- Keeps rain, mud and wash water off the slewing bearing of a robot's turret. It turns with the turret.
- Datum: turret axis; z = 0 on the deck.
- Bearing: 295 across, 35 high. Three fixed dowels beside it stand 8 high and reach a radius of 153.5.
- A rotating neck, 210 across, rises to z = 70. It ends in a centring spigot 149.4 across and 1.8 high.
- The turret's table has its flat underside at z = 72.
- Ten M10 screws on a 184 circle clamp table to neck, and pass through this piece. They take ten of twelve equal places; the two straight to the turret's left and right hold screws that end sunk in the neck, below this piece.
- A lid that must lift off starts 170 behind the axis.
- Fixed wheel guards stand 165 to the left and right of the axis, and rise to z = 68.
- Nothing may rub on the deck.
- 40 a year.

The gap between neck and table is 2 mm, so the skirt is a 2 mm sheet clamped there by the screws that are present anyway. Its 150 hole drops over the neck's spigot, and ten 11 mm holes let the M10 screws through.

From there it runs out and turns down to a rim 316 across. That leaves 2.5 mm outside the dowels, 7 mm to the wheel guards and 12 mm to the lid's edge. The rim ends 3 mm above the deck. Water runs off outside the bearing, and fine grit falls out through the gap. It sheds water only, and the bearing keeps its own seals.

A round, open cup in these numbers is work for spinning over one simple former, then drilling. 5052-H32 forms well and stands up to weather under paint. The wall opens by 1 mm of radius toward the rim, so the skirt slides off the former, and the bend has a 6 mm inner radius.

The part in build123d (millimetres):

```python
"""Turret skirt, drawn upside down: z = 0 is the face against the table, 72 above the deck, and z runs down toward the rim."""

import math
from build123d import *

X, Y, Z = Vector(1, 0, 0), Vector(0, 1, 0), Vector(0, 0, 1)
CLEAR = {3: 3.4, 4: 4.5, 5: 5.5, 6: 6.6, 8: 9, 10: 11}  # ISO 273 medium
FRAME_Z = 357
FRAME_T = 6
DECK_T = 12
GASKET_GAP = 2
DECK_Z = FRAME_Z + FRAME_T + GASKET_GAP
DECK_TOP = DECK_Z + DECK_T
RING_PCD = (184, 270)
RING_BOLTS = 12
NECK_PILOT = 150
SKIRT_R = 158
SKIRT_T = 2
TABLE_Z = 449


def at(x=0, y=0, z=0, way=Z, toward=None):
    """A place whose z axis points along way."""
    return Plane((x, y, z), x_dir=toward or (Y if abs(way.X) > 0.9 else X), z_dir=way).location


def on_top(points, z, way=Z):
    return [at(x, y, z, way) for x, y in points]


def polar(r, angle):
    return r * math.cos(math.radians(angle)), r * math.sin(math.radians(angle))


def bolt_circle(d, count, start=0, centre=(0, 0)):
    return [(centre[0] + x, centre[1] + y) for x, y in (polar(d / 2, start + 360 * k / count) for k in range(count))]


def outline(corners):
    """A face through corners (x, y), (x, y, radius) or (x, y, -chamfer)."""
    spots, edges, ends = [Vector(*c[:2]) for c in corners], [], []
    for k, (p, c) in enumerate(zip(spots, corners)):
        size = c[2] if len(c) > 2 else 0
        a, b = (spots[k - 1] - p).normalized(), (spots[(k + 1) % len(spots)] - p).normalized()
        half = math.radians(a.get_angle(b)) / 2
        reach = size / math.tan(half) if size > 0 else -size
        ends.append((p + a * reach, p + (a + b).normalized() * (size / math.sin(half) - size) if size > 0 else None, p + b * reach))
    for (start, crown, end), (following, _, _) in zip(ends, ends[1:] + ends[:1]):
        if (end - start).length > 1e-6:
            edges.append(Edge.make_line(start, end) if crown is None else Edge.make_three_point_arc(start, crown, end))
        if (following - end).length > 1e-6:
            edges.append(Edge.make_line(end, following))
    face = Face(Wire(edges))
    return face if face.normal_at().Z > 0 else outline(corners[::-1])


def strip(line, t, r):
    """The section of a bent sheet that lies to the left of line, with inner radius r."""
    spots = [Vector(*p) for p in line]
    lefts = [Z.cross(b - a).normalized() for a, b in zip(spots, spots[1:])]
    near, far = [], []
    for p, a, b in zip(spots, lefts[:1] + lefts, lefts + lefts[-1:]):
        q, turn = p + (a + b) * (t / (1 + a.dot(b))), a.cross(b).Z
        near.append((p.X, p.Y, 0 if abs(turn) < 1e-6 else r + t * (turn > 0)))
        far.append((q.X, q.Y, 0 if abs(turn) < 1e-6 else r + t * (turn < 0)))
    return outline(near + far[::-1])


def drill(d, depth, places):
    """Holes that go in against each place's z axis."""
    with Locations(*places):
        Cylinder(d / 2, depth, align=(Align.CENTER, Align.CENTER, Align.MAX), mode=Mode.SUBTRACT)


TABLE_BOLTS = [p for p in bolt_circle(RING_PCD[0], RING_BOLTS) if abs(p[0]) > 1]
SKIRT_LINE = [(NECK_PILOT / 2, SKIRT_T), (SKIRT_R - SKIRT_T - 1, SKIRT_T), (SKIRT_R - SKIRT_T, TABLE_Z - DECK_TOP - 3)]

with BuildPart() as part:
    revolve(Plane.XZ * strip(SKIRT_LINE[::-1], SKIRT_T, 6))
    drill(CLEAR[10], SKIRT_T, on_top(TABLE_BOLTS, SKIRT_T))

result = part.part
```
